A robot's elbow turns 170 degrees each way. Past that, a pin on one link must run into a movable stop that presses on a urethane buffer. Design the stop. All sizes in mm, radii from the joint's axis.

- It slides in a curved groove at radius 41.5: 11 wide, 12.5 deep, closed by a flat face. The groove runs 105 degrees each way from the middle to the centres of its round ends.
- A buffer 64 long must fit on each side of it.
- The groove's floor is 3 thick, with a slot 7 wide through it. The pin, 6 in diameter and also at radius 41.5, ends 0.5 short of that floor; at mid-travel it stands half a turn from the groove's middle. The link that carries it lies 8.5 from the groove.
- Contact should come 2 to 3 degrees past the range.
- Energy: 13 J, with an estimated peak force of 1.4 kN.
- Dry, no upkeep; 300 a year.

The stop is a curved block with a tooth. The block fills the groove with 0.3 mm of play in width and 0.1 mm in depth, so it slides but cannot tip. It spans 48 degrees. On each side that leaves 81 degrees, or 58.7 mm of arc, and 5.5 mm more in the groove's round end: 64.2 mm, room for a full buffer. A square-cut end, 8 mm wide, would meet the round end after 62.4 mm, so the buffer's outer corners must be rounded to suit.

The tooth is 6 mm wide, to pass the 7 mm slot, and 7.5 mm high. It overlaps the pin by 4 mm and stays 1 mm off the link. Its flanks are hollow, with a radius of 3.5 mm, so they cup the pin, which lowers the contact pressure. Contact comes 2.7 degrees past the range.

That leaves 4.6 mm of tooth at its narrowest. With 1.4 kN acting 5.5 mm above the block, bending reaches 1,400 × 5.5 / (6 × 4.6² / 6) = 364 MPa. Aluminium 6061 would yield, so the piece is milled from quenched and tempered 42CrMo4. Machining it already hard avoids distortion from later heat treatment. Blackening alone hardly stops rust; with a dry wax seal over it, it is enough for indoor air.

The model, in CadQuery:

```python
"""Elbow stop, about the joint's axis and drawn with its tooth up. z = 0 is the face toward the groove's flat cover; the tooth goes through the groove's floor."""

import math
import cadquery as cq

STOP_SWING = 172
ARM1_H = 82
ARM2_UP = 94  # the second link's underside above the first link's
ARM2_STEP = 9
LIP_PLAY = 0.1
STOP_RADIUS = 41.5
STOP_PIN = 6
STOP_WIDTH, STOP_DEPTH = 11, 12.5  # width and depth of the groove
STOP_BLOCK = 24  # half arc of the block
STOP_PLAY = 1
STOP_GAP = 0.3


def arc_band(radius, width, half, z):
    """An arc with square ends."""
    inner, outer = radius - width / 2, radius + width / 2
    c, s = math.cos(math.radians(half)), math.sin(math.radians(half))
    return (
        cq.Workplane("XY", origin=(0, 0, z))
        .moveTo(inner * c, -inner * s)
        .lineTo(outer * c, -outer * s)
        .threePointArc((outer, 0), (outer * c, outer * s))
        .lineTo(inner * c, inner * s)
        .threePointArc((inner, 0), (inner * c, -inner * s))
        .close()
    )


RING_TOP = ARM2_UP + ARM2_STEP
height = STOP_DEPTH - LIP_PLAY
tooth = RING_TOP - STOP_DEPTH - ARM1_H - STOP_PLAY
width = STOP_WIDTH - STOP_GAP
tooth_half = 180 - STOP_SWING

# the pin's round seats at both ends of its swing
seats = (
    cq.Workplane("XY", origin=(0, 0, height))
    .polarArray(STOP_RADIUS, -tooth_half, 2 * tooth_half, 2)
    .circle((STOP_PIN + STOP_PLAY) / 2)
    .extrude(tooth)
)
stop_tooth = arc_band(STOP_RADIUS, STOP_PIN, tooth_half, height).extrude(tooth).cut(seats)

result = arc_band(STOP_RADIUS, width, STOP_BLOCK, 0).extrude(height).union(stop_tooth)
```
